A lid is wanted for an opening in the top deck of a cargo drone. Below it lie fuses and bare cable terminals at 66.6 V, which a fitter reaches only when the batteries are out.

The opening is 290 x 100 mm with 12 mm corner radii, in 2 mm aluminium sheet. Take its centre as datum, x along the long side. A foam gasket, 2 mm thick, lies round the opening and seals when squeezed to 1.4 mm.

The battery's underside passes 7 mm above the deck, and nothing may touch it. A tray's edge limits the lid to y +61 on one side; on the other, screw heads in the deck limit it to y -62. There is room to x ±190.

It must keep out rain, must not conduct if a lead springs up, and must not feed a fire. Build rate: 100 a year.

The lid has to insulate, resist flame and stay thin. Flame-retardant polycarbonate sheet does all three; an aluminium lid could short a loose lead. A flat blank needs only routing; a laser would char polycarbonate and give off harmful fumes.

The tray's edge at 61 mm sets the overlap. With 10 mm all round, the lid is 310 x 120 mm and ends 60 mm from the centre line, which still gives the gasket a 10 mm land.

Height is the other limit. Gasket 1.4, sheet 2 and a button head of 1.65 add up to 5.05 mm, so the battery passes with about 2 mm to spare.

Thin plastic bows between its screws and lets the foam open. Sixteen M3 screws hold it: seven along each long side, 45 mm apart, and one in the middle of each short side. They stand on the middle of the land, 5 mm from the edge. The hole pattern is symmetrical, so the lid fits either way round.

Ten screws, four along each long side, would be too few. Foam squeezed by 30% pushes back with about 0.03 MPa, or 0.3 N/mm on the 10 mm land. Between screws 90 mm apart, a 20 mm strip of the sheet (E 2300 MPa, I 13.3 mm4) would bow by 0.3 x 90^4 / (384 x 2300 x 13.3) = 1.7 mm. The foam has only 0.6 mm of squeeze to lose, so it would hardly seal there. At 45 mm the bow is 0.1 mm. Round the corners, where the screws are 57 mm apart, it is 0.3 mm, which leaves the foam about half its squeeze. The gasket's designer is asked for six more 3.4 mm holes, at x 0 and ±90 along both long sides, and the deck's designer for six more M3 press-in nuts at the same places, in 4.2 mm holes.

Only the foam stops the screws, so each goes 1.2 turns past first touch, which is 0.6 mm at a pitch of 0.5 mm. The screws are bought with a dry nylon locking patch, which holds them there, as the liquid thread locker used elsewhere on the drone can crack polycarbonate. The patch wears, so a screw that turns in freely is replaced.

CAD program (FreeCAD, mm):

```python
"""Hatch. Over the fuses, the leads' lugs and a power board. The packs pass 2 mm above its screws, so it opens only when they are out. z = 0 is its underside, 1.4 mm above the deck."""

import FreeCAD as App
import Part
from FreeCAD import Vector

CLEAR = {3: 3.4, 4: 4.5, 5: 5.5, 6: 6.6, 8: 9, 12: 13.5}
HATCH_OPEN = (290, 100)
HATCH_LAP = 10
HATCH_T = 2
HATCH_PITCH = 45  # at 90 the long edges would bow off the gasket
BOTH = (1, -1)


def mirrored(points):
    return [(s * x, *rest) for x, *rest in points for s in BOTH]


# M3 screws with a dry locking patch, 1.2 turns past first touch; liquid thread locker can crack the sheet
HATCH_HOLES = mirrored([((HATCH_OPEN[0] + HATCH_LAP) / 2, 0)]) + [(k * HATCH_PITCH, s * (HATCH_OPEN[1] + HATCH_LAP) / 2) for k in range(-3, 4) for s in BOTH]

length, width = (side + 2 * HATCH_LAP for side in HATCH_OPEN)
plate = Part.makeBox(length, width, HATCH_T, Vector(-length / 2, -width / 2, 0))
corners = [e for e in plate.Edges if abs(e.BoundBox.ZLength - HATCH_T) < 0.01]
plate = plate.makeFillet(12, corners)

holes = [Part.makeCylinder(CLEAR[3] / 2, HATCH_T + 2, Vector(x, y, -1)) for x, y in HATCH_HOLES]
hatch = plate.cut(holes)

result = hatch
Part.show(result)
```
